- Closes the left end of a stackable outdoor charger; a fitter pulls it off to reach the fans.
- Datum: the seam with the body, at the end frame's mid-height. x outward, y to the rear, z up. The body runs from y = −130 to 127.5 and from z = −134 to 136.
- The steel end frame has flanges with inner faces at z = ±132. Each has slots 7 × 13 mm, 9 to 16 mm inside the seam, at y = −87 and 108.
- Layers repeat every 270 mm; covers must not touch each other.
- Cooling air for two 80 mm fans passes at y = 41 to 125.
- A 21 mm cable leaves its gland 25 mm inside the seam, at y = −2, z = 40, pointing outward. It must leave downward, near the rear.
- A sealed light strip, 12 × 269 mm and 5.5 mm high, sits near the front and faces outward. Its 4.5 mm lead passes inward through a seal for a 9 mm bore.
- Reach: at most 110 mm. −25 to 55 °C, sun and rain.
- 4,000 a year.

The cable sets the reach: 75 mm outward lets a 21 mm cable turn down inside. It leaves through a 44 mm wide opening in the bottom wall.

Polycarbonate is tough enough for snap arms that are used again, and moulding forms them with the wall. Four arms, 12 mm wide, reach into the frame's slots with 1.5 mm barbs; cuts beside them let them flex. Tongues on 40 mm gussets rest on the frame, so the arms don't carry the cover.

The wall is 2.4 mm and folded into upright ribs 3 mm high, which stiffen it. The six rear grooves hold staggered slots of 7 × 44 mm, about 87 cm² in all, in front of the duct.

At the front, a groove 27 mm wide and 6 mm deep sinks the light strip below the surface. Behind it a neck with a 9 mm bore takes the lead's seal. The light strip's designer is asked to take 1 mm off its lower end, which makes it 268 mm long; at 269 mm it is longer than the cover.

The cover is 268.5 mm high, which leaves 1.5 mm to the next layer's. The sun needs that: from 20 to 70 °C the cover grows 268.5 × 0.000068 × 50 = 0.9 mm, and the steel frame at 55 °C only 0.1 mm, so 0.7 mm is left. With a gap of 0.5 mm the covers would meet and overlap by 0.3 mm. The tongues and arms grow between the flanges too, by 0.8 mm more than the frame, and would jam with 0.4 mm of play. So the upper tongue, and the upper arms as far as their barbs, are 0.6 mm lower on top, which makes the play 1 mm and leaves 0.2 mm in the sun. The barbs keep their height, but now have a square foot 0.6 mm high. In the sun 0.4 mm of it stands behind the slot's edge and catches a straight pull, so the fitter pulls the lower edge off first; the upper barbs then tip down and come free.

CAD program (CadQuery, mm):

```python
"""Left cover. It is drawn with x outward and mirrored at the end, so the finished part reaches toward -x."""

import math
import cadquery as cq

HEIGHT = 270
DEPTH = 260
FINE_DRAFT, SEAM = 0.6, 0.3
SHEET = 2
HALF = (HEIGHT - SHEET) / 2  # the end frames' half height
FRONT_Y = -DEPTH / 2
BACK_Y = DEPTH / 2 - 2.5
LAYER_GAP = 1.5  # in the sun a cover grows 0.8 more than the frame
TOP_PLAY = 0.6  # the same growth, between the frame's flanges
NECK_D = 12
NECK_BORE = 9
NECK_L = 30
REACH, CORNER_R, COVER_WALL = 75, 25, 2.4
RIBS, RIB_Y, RIB_PITCH, RIB_W, RIB_H, RIB_R = 12, 124, 17.3, 6.4, 3, 0.7
SLOT_ROWS, SLOT_W, SLOT_L, SLOT_PITCH = 6, 7, 44, 54
LIGHT_Y = -83
LIGHT_GROOVE = 27
LIGHT_DEEP = 6
LIGHT_PLUG_Z = 20
SHELF_OUT, SHELF_IN, SHELF_R = HALF - SHEET - 0.2, HALF - SHEET - 2.4, 0.6  # top and bottom walls pass inside the frame's flanges
SNAP_Y, SNAP_W, SNAP_IN, BARB = (-87, 108), 12, 9, 1.5
TONGUE, GUSSETS, GUSSET_H, GUSSET_R = 3.5, [RIB_Y - RIB_PITCH * k for k in (6.5, 10.5)], 40, 0.5  # tongues rest a cover on the frame


def lean(height, draft=FINE_DRAFT):
    return abs(height) * math.tan(math.radians(draft))


def top_and_bottom(points, y0, y1):
    """A profile in x and z, and its mirror image below, from y0 to y1."""
    return (
        cq.Workplane("XZ", origin=(0, y1, 0))
        .polyline(points).close()
        .polyline([(x, -z) for x, z in points]).close()
        .extrude(y1 - y0)
    )


def cover_plan(inset):
    """An end cover from above, from its seam outward: round corner, grooves between the ribs, and the light's groove."""
    grooves = [(LIGHT_Y, LIGHT_GROOVE, LIGHT_DEEP)]
    grooves += [(RIB_Y - RIB_PITCH * (k + 0.5), RIB_PITCH - RIB_W, RIB_H) for k in reversed(range(RIBS - 1))]
    x, front, back, less = REACH - inset, FRONT_Y + inset, BACK_Y + 0.5 - inset, lean(REACH)
    points = [(SEAM, front), (x, front + less)]
    for y, wide, deep in grooves:
        mouth = wide / 2 + inset
        floor = mouth - lean(deep, 5)
        points += [(x, y - mouth), (x - deep, y - floor), (x - deep, y + floor), (x, y + mouth)]
    points += [(x, back - less), (SEAM, back), (SEAM, front)]
    low, high = (x - 0.1, x + 0.1) if inset else (x - LIGHT_DEEP - 0.1, x - 0.1)  # hollow corners: behind the crests, or in the grooves
    return (
        cq.Sketch()
        .polygon(points)
        .vertices(cq.selectors.BoxSelector((x - 0.1, front, -1), (x + 0.1, front + 1, 1)))
        .fillet(CORNER_R - inset)
        .reset()
        .vertices(cq.selectors.BoxSelector((low, LIGHT_Y - LIGHT_GROOVE / 2 - inset - 0.1, -1), (high, BACK_Y + 1, 1)))
        .fillet(RIB_R)
        .reset()
    )


shelf, under, less = SHELF_OUT, SHELF_IN, lean(REACH)
wall = REACH - RIB_H - COVER_WALL / 2

# the hollow inside, parted by the top and bottom walls
room = (
    cq.Workplane("XY", origin=(0, 0, -HEIGHT))
    .placeSketch(cover_plan(COVER_WALL))
    .extrude(2 * HEIGHT)
    .cut(top_and_bottom([(SEAM, under), (REACH, under - less), (REACH, shelf), (SEAM, shelf)], -DEPTH, DEPTH))
    .edges()
    .filter(lambda e: under - 1 < abs(e.Center().z) < HALF and e.Center().x > 1)
    .fillet(SHELF_R)
)

# air slots, staggered from groove to groove
slots = (
    cq.Workplane("YZ", origin=(REACH - RIB_H - COVER_WALL, 0, 0))
    .pushPoints([
        (RIB_Y - RIB_PITCH * (row + 0.5), SHEET / 2 + SLOT_PITCH * (k - (4 + row % 2) / 2))
        for row in range(SLOT_ROWS)
        for k in range(5 + row % 2)
    ])
    .rect(SLOT_W, SLOT_L)
    .extrude(RIB_H + COVER_WALL)
    .edges("|X")
    .fillet(2)
    .intersect(cq.Workplane("XY").box(4 * REACH, DEPTH, 2 * under - 3))
)

# the light's neck and its bore
light = REACH - LIGHT_DEEP
neck_end = cq.Vector(light - NECK_L, LIGHT_Y, LIGHT_PLUG_Z)
outward = cq.Vector(1, 0, 0)
neck_l = NECK_L - COVER_WALL
neck = cq.Solid.makeCone(NECK_D / 2, NECK_D / 2 + lean(neck_l), neck_l, neck_end, outward)
bore = cq.Solid.makeCone(NECK_BORE / 2, NECK_BORE / 2 - lean(NECK_L), NECK_L, neck_end, outward)

# gussets, thicker toward the outer wall
plates = cq.Workplane("XY", origin=(0, 0, -HEIGHT / 2))
for y in GUSSETS:
    thin, thick = 0.6, 0.6 + lean(wall - SEAM)
    plates = plates.polyline([(SEAM, y - thin), (wall, y - thick), (wall, y + thick), (SEAM, y + thin)]).close()
plates = plates.extrude(HEIGHT)
gussets = top_and_bottom(
    [(SEAM, shelf - 1), (wall, shelf - GUSSET_H), (wall, shelf - 1)], -DEPTH, DEPTH
).intersect(plates)


def gusset_joint(edge):
    """Edges where a gusset meets the top, bottom or outer wall."""
    c = edge.Center()
    return (
        any(abs(c.y - y) < 1.5 for y in GUSSETS)
        and c.x > 1
        and abs(c.z) < under
        and (c.x > wall - 2 or abs(c.z) > under - less - 1)
    )


part = (
    cq.Workplane("XY", origin=(0, 0, LAYER_GAP - HALF))
    .placeSketch(cover_plan(0))
    .extrude(HEIGHT - LAYER_GAP)
    .cut(room)
    .cut(slots)
    .union(neck)
    .cut(bore)
    .union(gussets)
    .edges()
    .filter(gusset_joint)
    .fillet(GUSSET_R)
)

part = part.union(
    top_and_bottom([(-TONGUE, under), (SEAM, under), (SEAM, shelf), (-TONGUE, shelf)], *SNAP_Y)
)

# snap arms
arm = [
    (-SNAP_IN - 6, under), (SEAM, under), (SEAM, shelf), (-SNAP_IN, shelf), (-SNAP_IN - 0.9, shelf + BARB),
    (-SNAP_IN - 2, shelf + BARB), (-SNAP_IN - 6, shelf - 0.8),
]
for y in SNAP_Y:
    part = part.union(top_and_bottom(arm, y - SNAP_W / 2, y + SNAP_W / 2))
part = part.cut(
    cq.Workplane("XY")
    .pushPoints([(0, y + s * (SNAP_W / 2 + 1)) for y in SNAP_Y for s in (-1, 1)])
    .box(24, 2, 2 * HALF)
)

# room to grow below the upper flange: off the top of the upper tongue, and of the upper arms as far as their barbs
part = part.cut(
    cq.Workplane("XY", origin=(-SNAP_IN, -DEPTH / 2, shelf - TOP_PLAY))
    .box(SNAP_IN + SEAM, DEPTH, TOP_PLAY, centered=False)
)

# the cable's way out
cable = (
    cq.Workplane("XY", origin=(0, 76, -HALF))
    .rect(2 * REACH - 14, 44)
    .extrude(8)
    .edges("|Z")
    .fillet(12)
)

result = part.mirror("YZ").cut(cable)
```
